- Two of these run fore and aft under a chair's seat frame and carry its tilt mechanism; 600 a year.
- Datum: column axis, and the frame's underside as zero height.
- Centrelines 75 mm either side of the axis.
- Front rail: inner face 222 mm ahead. Rear rail: inner face 195 mm behind. Both are beech, recessed 20 mm high from below and 26.5 mm deep past those faces. The recess is 252 mm wide overall, with 11 mm corner radii.
- Rail pilots for 5 × 45 wood screws, driven from below: 22 mm either side of each centreline, 235 mm ahead and 208 mm behind.
- Mechanism: a flat steel plate against the underside, with M6 bolts on each centreline, 113.5 mm ahead and 86.5 mm behind.
- The seat's webbing may sag to 34 mm height.
- Load at each rear bolt: 325 N up from the sitter and 656 N up from a push on the back. The front bolts see 325 N up and 617 N down.
- Worst load: the sitter, with 750 N down on one arm, 280 mm to the side of the column axis and 25 mm behind it. On that side the arm adds 960 N up at the rear bolt and 815 N up at the front bolt.

A plain sawn board does this job, and nobody sees it, so it stays unlacquered. I choose beech, 80 × 20 mm and 469 mm long. The 20 mm fills the recess and ends flush with the frame, so the steel plate lies flat. Each end laps 26 mm under its rail, and the rail rests on it.

The load on one arm is the worst. At the rear bolt, 108.5 mm from the rail, the end reaction is 325 N plus (960 × 308.5 + 815 × 108.5) / 417 = 922 N. That bends the board with 135 N m. Less the bolt hole, 72 × 20 mm of section remains, and the stress is 28 MPa. Beech breaks at about 100 MPa, so the board holds. A push on the back bends it about half as much.

The two 8 mm holes take M6 tee nuts from above, so the mechanism can be unbolted from below without touching the seat. Their flanges stay well under the sagging webbing. Four countersunk 5.5 mm holes match the rails' pilots, and glue shares the load. The holes lie evenly about the board's middle, so it fits either way round.

The part in FreeCAD (millimetres):

```python
"""Bearer. x = 0 is its own centreline, 75 mm from the column axis; y = 0 is level with that axis, with the front at -y; z = 0 is the frame's underside."""

import FreeCAD as App
import Part
from FreeCAD import Vector

SCREW_D = 5
SCREW_CLEAR = 5.5
SHORT_SCREW = 45
FRONT_JOINT = -222
REAR_JOINT = 195
BEARER_W, BEARER_T, BEARER_LAP, BEARER_SCREWS, TEE_HOLE = 80, 20, 26, 44, 8  # the webbing lies 45 above them before it sags
BOLTS_Y = 200
PLATE_Y = (FRONT_JOINT + REAR_JOINT) / 2  # in the middle of the bearers, which so fit either way round
SIDES = (1, -1)

# the screws are driven from below
bearer_screws = [Vector(e * BEARER_SCREWS / 2, y, 0)
                 for e in SIDES for y in (FRONT_JOINT - BEARER_LAP / 2, REAR_JOINT + BEARER_LAP / 2)]

bearer = Part.makeBox(BEARER_W, REAR_JOINT - FRONT_JOINT + 2 * BEARER_LAP, BEARER_T,
                      Vector(-BEARER_W / 2, FRONT_JOINT - BEARER_LAP, 0))

for p in bearer_screws:
    bearer = bearer.cut(Part.makeCylinder(SCREW_CLEAR / 2, SHORT_SCREW, p))
    bearer = bearer.cut(Part.makeCone(SCREW_D, 0, SCREW_D, p))  # 90 degree countersink

for e in SIDES:  # for M6 tee nuts
    bearer = bearer.cut(Part.makeCylinder(TEE_HOLE / 2, BEARER_T, Vector(0, PLATE_Y + e * BOLTS_Y / 2, 0)))

result = bearer
Part.show(result)
```
